- The part of a suction pool cleaner that stands on the pool floor, takes in the dirt, and is the hub for a loose, turning disc.
- Datum: floor z = 0, foot axis x = y = 0.
- Disc: bore 109 mm, hub from z = 11.5 to 18.5, needing 0.5 mm above and below. It must stretch over this piece.
- A rigid plate, 3 mm thick, lies above at z = 19. Its opening is 64.4 x 35.4 mm, centred at x = 4.
- The plate's four sleeves, 8 mm across, reach down to z = 14.3 at x = -23 and 27, y = ±27.5. Screws with 11 mm washers tighten on them.
- Covers close the screw holes: plug 11.7 mm across and 4 long, rim 15 across and 1.4 thick. The owner prises them out.
- It hops about six times a second on tile or liner, without marking it.
- No air may stay trapped, as it would upset the trim.
- 50,000 pieces yearly.

Grip without marks calls for a soft sole, so this is TPU, injection moulded. Eighteen treads, 6 mm high, let water in under the sole toward the inlet.

The sole is 126 mm across and 5 mm thick. Above it a wall of 108 mm diameter is the disc's hub, and holds the rigid plate 8 mm above the sole. Solid, this block would be heavy and would sink in the mould, so I core it from above. The hollow would hold air, which a slot 10 mm wide in each end of the inlet's wall lets out.

At each screw the TPU is 5.0 mm thick where the sleeve leaves 4.7. The washer squeezes it by 0.3 mm and then stops on the sleeve.

The screw wells are 11.4 mm wide, to grip the covers' plugs. They open at z = 3, so a cover's rim stays 1.6 mm off the floor. A slot 5 mm wide across each mouth lets a nail or blade in.

Behind its cover each closed well would trap some 0.8 cm³ of air, 3 g of lift in all. So a second slot, 5 mm wide, runs up the front (-x) of each well, from its mouth through the sole to the well's top, 11 mm in all. Water comes in past the plug, and the air goes out through the boss's side into the hollow. This slot is on one side only, as one right across would split the boss where it grips the plug. It ends below the TPU that the washer squeezes.

The part in build123d (millimetres):

```python
"""Foot pad."""

import functools
from math import radians, tan
from build123d import *

DRAFT, BORE_DRAFT = 1, 0.6
PLAY = 0.2  # across, between a sleeve and its hole
LEAD_IN = 0.6
WALL = 3
TREAD_H, SOLE_TOP, FLANGE_Z, BASE_Z = 6, 11, 19, 22
FOOT_D, GROOVE_D, FOOT_WALL = 126, 108, 4
TREADS, TREAD_W, TREAD_FROM = 18, 6, 49.5
INLET_X, INLET_L, INLET_W, INLET_R = 4, 60, 31, 10
BOSS_Y = 27.5
FRONT_BOSS_X = -23
REAR_BOSS_X = 27
FOOT_SCREWS = [(x, side * BOSS_Y) for x in (FRONT_BOSS_X, REAR_BOSS_X) for side in (-1, 1)]
SLEEVE_D = 8
SLEEVE_L = 4.7
FOOT_SQUEEZE = 0.3
WELL_D, WELL_BOSS_D, WELL_Z = 11.4, 16, 3
PRY_W, PRY_H = 5, 1.5
VENT_W = 5  # a slot up the front of each screw well
INLET_LIP = 2.5
FLOOD_W, FLOOD_DRAFT = 10, 3  # a slot in each end of the inlet's wall
BOTH = (-1, 1)
LOW = (Align.CENTER, Align.CENTER, Align.MIN)


def run(depth, angle=BORE_DRAFT):
    """What a draft gains over a depth."""
    return depth * tan(radians(angle))


def turned(*profile):
    """A solid about Z through the corners (r, z)."""
    with BuildPart() as part:
        with BuildSketch(Plane.XZ):
            Polygon(*profile, align=None)
        revolve(axis=Axis.Z)
    return part.part


def pin(d, root, tip, draft=BORE_DRAFT, mouth=0):
    """A pin or a cored hole along Z, d across at its tip and wider toward its root, with a chamfered mouth there."""
    r, way = d / 2 + run(abs(tip - root), draft), 1 if tip > root else -1
    lead = [(r + mouth, root), (r, root + way * mouth)] if mouth else [(r, root)]
    return turned((0, root), *lead, (d / 2, tip), (0, tip))


def inlet(grow=0):
    with BuildSketch() as sketch:
        with Locations((INLET_X, 0)):
            RectangleRounded(INLET_L + 2 * grow, INLET_W + 2 * grow, INLET_R + grow)
    return sketch.sketch


def flood_slots():
    """The hollow between sole and flange floods, vents and drains through these."""
    with BuildPart() as part:
        with BuildSketch(Plane.XY.offset(SOLE_TOP)):
            with Locations(*[(INLET_X + end * INLET_L / 2, 0) for end in BOTH]):
                Rectangle(FLOOD_W, FLOOD_W)
        extrude(amount=BASE_Z - SOLE_TOP, taper=-FLOOD_DRAFT)
    return part.part


@functools.cache
def make_foot_pad():
    """Sole with treads, and the hub that the disc turns on."""
    rim, hub = FOOT_D / 2, GROOVE_D / 2
    with BuildPart() as part:
        add(turned((0, TREAD_H), (rim, TREAD_H), (rim, SOLE_TOP - 1), (rim - 1, SOLE_TOP), (hub, SOLE_TOP), (hub - 0.1, FLANGE_Z - LEAD_IN), (hub - LEAD_IN, FLANGE_Z),
                   (hub - FOOT_WALL + 0.3, FLANGE_Z), (hub - FOOT_WALL, SOLE_TOP), (0, SOLE_TOP)))
        with BuildSketch(Plane.XY.offset(TREAD_H)):
            with PolarLocations((TREAD_FROM + rim - 1) / 2, TREADS):
                SlotOverall(rim - 1 - TREAD_FROM, TREAD_W)
        extrude(amount=-TREAD_H, taper=5)
        extrude(Pos(0, 0, SOLE_TOP) * inlet(WALL), amount=FLANGE_Z - SOLE_TOP, taper=DRAFT)
        extrude(Pos(0, 0, FLANGE_Z) * inlet(2), amount=INLET_LIP, taper=DRAFT)
        with Locations(*FOOT_SCREWS):
            add(turned((0, WELL_Z), (WELL_BOSS_D / 2 - 0.3, WELL_Z), (WELL_BOSS_D / 2, TREAD_H), (WELL_BOSS_D / 2, SOLE_TOP), (WELL_BOSS_D / 2 - 0.2, FLANGE_Z), (0, FLANGE_Z)))
        extrude(Pos(0, 0, TREAD_H) * inlet(0.3), amount=BASE_Z - TREAD_H, taper=DRAFT, mode=Mode.SUBTRACT)
        add(flood_slots(), mode=Mode.SUBTRACT)
        with Locations(*FOOT_SCREWS):
            add(pin(WELL_D, WELL_Z, FLANGE_Z - SLEEVE_L - FOOT_SQUEEZE, draft=0, mouth=0.4), mode=Mode.SUBTRACT)
            add(pin(SLEEVE_D + PLAY, FLANGE_Z, TREAD_H, draft=0, mouth=0.4), mode=Mode.SUBTRACT)
            with Locations((0, 0, WELL_Z)):
                Box(PRY_W, WELL_BOSS_D + 1, PRY_H, align=LOW, mode=Mode.SUBTRACT)  # a nail or blade gets under the cover's rim here
                # Water gets in past the cover's plug here, and air out into the hollow
                Box(WELL_BOSS_D / 2 + 0.5, VENT_W, FLANGE_Z - SLEEVE_L - FOOT_SQUEEZE - WELL_Z, align=(Align.MAX, Align.CENTER, Align.MIN), mode=Mode.SUBTRACT)
    return part.part


result = make_foot_pad()
```
